- This is the still half of a spring door closer. A moving cam turns with the door, climbs it and squeezes a spring, which later drives the door shut.
- Datum: a 3 mm cross pin through a fixed 10 mm spindle, which must hold the part against turning and sliding.
- The moving cam has two opposite lobes, 10 mm high: a 90° ramp, a crest rounded over 8°, a 30° flat and a 12° back. Its ramps must bear face to face on this part, with their root 4 mm above the pin.
- A square tube, 18 mm inside, turns round the part.
- A plastic bush ends 4.5 to 6 mm below the pin.
- Load: 180 N along the spindle with the door shut, about 265 N open, and about 2 N·m.
- Greased once; damp. 3,600 a year.

The ramps slide under load for the life of the door, so they must be hard, and damp calls for stainless. Milling two helical ramps on 3,600 pieces is slow. Metal injection moulding gives them directly, in 420 stainless that hardens to about 50 HRC.

The two lobes repeat the moving cam's profile, so the ramps slide face to face and the flats can rest on each other. The body is 17.2 mm across at the foot, which leaves 0.4 mm to the turning tube. The foot is 8 mm high, with the cross hole in its middle, and ends at least 0.5 mm clear of the bush.

The bore starts at 10.25 mm and widens upward with 0.7° of draft, so the snug end is by the pin. The 3 mm cross hole is drilled before hardening. On each side the pin sees 2,000 / 10 = 200 N from the torque and 265 / 2 = 133 N along the spindle, about 240 N together, an easy load.

CAD program (FreeCAD, mm):

```python
"""Fixed cam. Pinned to the spindle. Origin on the spindle's axis at the ramps' root, 4 mm above the cross pin's axis."""

import FreeCAD as App
import Part
from FreeCAD import Vector
from math import cos, radians, sin, tan

TUBE = 22
TUBE_T = 2
PIN_D = 10
BORE_D = PIN_D + 0.25
DRAFT = 0.7
CROSS_D = 3
RISE = 10
CAM_BASE = 8
CAM_H = 16
CLIMB, CREST, DWELL, DROP = 90, 4, 30, 12  # degrees round a cam's lobe: ramp, half of its rounded crest, flat top, back


def pin_bore(start, end):
    """It widens from start to end."""
    length = end - start
    return Part.makeCone(BORE_D / 2, BORE_D / 2 + length * tan(radians(DRAFT)), length, Vector(0, 0, start))


def cam_lobes():
    """All that lies under two lobes: each rises on a helix, over a rounded crest, to a flat top."""
    def height(a):
        ramp = RISE / CLIMB * (min(a, CLIMB) - max(CREST - abs(a - CLIMB), 0) ** 2 / (4 * CREST))
        return ramp * min(max((CLIMB + DWELL + DROP - a) / DROP, 0), 1)

    def rim(r, angles):
        curve = Part.BSplineCurve()
        curve.interpolate([Vector(r * cos(radians(a)), r * sin(radians(a)), height(a)) for a in angles])
        return curve.toShape()

    sectors = []
    stops = (0, CLIMB - CREST, CLIMB + CREST, CLIMB + DWELL, CLIMB + DWELL + DROP, 180)
    for start, end in zip(stops, stops[1:]):
        angles = [start + (end - start) * i / 10 for i in range(11)]
        top = Part.makeRuledSurface(rim(PIN_D / 2 - 1, angles), rim(0.7 * TUBE, angles))
        sector = top.extrude(Vector(0, 0, -2 * CAM_H))
        sectors += [sector, sector.rotated(Vector(0, 0, 0), Vector(0, 0, 1), 180)]
    return sectors[0].multiFuse(sectors[1:])


def make_cam_blank():
    r = TUBE / 2 - TUBE_T - 0.4
    body = Part.makeCone(r, r - 0.3, CAM_BASE + RISE + 1, Vector(0, 0, -CAM_BASE))
    return body.common(cam_lobes()).cut(pin_bore(-CAM_BASE, RISE + 1))


cross_hole = Part.makeCylinder(CROSS_D / 2, 2 * TUBE, Vector(-TUBE, 0, -CAM_BASE / 2), Vector(1, 0, 0))

result = make_cam_blank().cut(cross_hole)
Part.show(result)
```
